Gas leaves a surface-mount gas stick through this piece, which joins the last base block to the tool's 6.35 mm tube. It must come off upward without disturbing its neighbours.

Datum: the port's axis at the seating face.

- Base block below: 4.6 mm port on the axis, and M4 threads 10.9 mm to front and rear. The block's top runs 12 mm to the right of the axis.
- Port joint: metal C-seal 7.2 mm across and 1.6 mm high, squeezed 0.4 mm. The block's recess is 7.4 × 0.6 mm.
- Tube: 6.35 mm outside, butt-welded, leaving horizontally to the right and clear of the block.
- A valve's foot stands 6.7 mm to the left of the axis.
- Nitrogen or argon, vacuum to 9 bar gauge, at 0 to 50 °C. No rubber or grease.
- 1,000 a year; moulds and castings are ruled out.

The flange turns the gas through a right angle and ends in something a tube can be welded to.

Flange and weld end are milled as one piece from 316L, a low-carbon grade that welds well, and then electropolished. A separate stub would add a weld in the gas path.

The stub is 6.35 mm outside with a 4.5 mm bore, so its wall is 0.93 mm. At 9 bar the hoop stress is 0.9 × 2.25 / 0.93 = 2.2 MPa, which is very little. Its axis lies 5 mm up, leaving 1.8 mm between stub and block. It ends 13.75 mm from the port's axis, so the weld falls 1.75 mm beyond the block's edge.

The body is 12.5 mm long. That keeps 0.45 mm from the valve's foot and leaves 2.5 mm of land on either side of the seal recess. The recess is 0.6 mm deep, to match the one below and give the 0.4 mm squeeze.

Two 4.4 mm holes take M4 screws from above, so the flange lifts straight off.

The model, in CadQuery:

```python
"""Outlet flange."""

from math import radians, tan
import cadquery as cq

DRILL_POINT = 140  # degrees
WIDTH = 28.6
BOLT_SQUARE = 21.8
BOLT_HOLE = 4.4
PORT_D = 4.6
RUN_D = 4.5
TUBE_D = 6.35
LAND_D = 7.4
LAND_DEPTH = 0.6
SIDES = (-BOLT_SQUARE / 2, BOLT_SQUARE / 2)  # each bolt hole holds an M4 socket screw
OUTLET_L, OUTLET_H, OUTLET_Z, OUTLET_STUB = 12.5, 9.7, 5, 7.5  # weld end 6.35


def port(depth, d=PORT_D, land=LAND_D):
    """A gas passage with the counterbore of its C-seal."""
    point = d / 2 / tan(radians(DRILL_POINT / 2))
    return (
        cq.Workplane("XZ")
        .polyline([
            (0, 0),
            (land / 2, 0),
            (land / 2, LAND_DEPTH),
            (d / 2, LAND_DEPTH),
            (d / 2, depth),
            (0, depth + point),
        ])
        .close()
        .revolve(360, (0, 0), (0, 1))
    )


body = cq.Workplane("XY").box(OUTLET_L, WIDTH, OUTLET_H, centered=(True, True, False))
tube = (
    cq.Workplane("YZ", origin=(OUTLET_L / 2, 0, OUTLET_Z))
    .circle(TUBE_D / 2)
    .extrude(OUTLET_STUB)
)
bolt_holes = (
    cq.Workplane("XY")
    .pushPoints([(0, y) for y in SIDES])
    .circle(BOLT_HOLE / 2)
    .extrude(OUTLET_H)
)
run = (
    cq.Workplane("YZ", origin=(0, 0, OUTLET_Z))
    .circle(RUN_D / 2)
    .extrude(OUTLET_L / 2 + OUTLET_STUB)
)

result = (
    body.union(tube)
    .cut(bolt_holes)
    .cut(port(OUTLET_Z + PORT_D / 2))
    .cut(run)
)
```
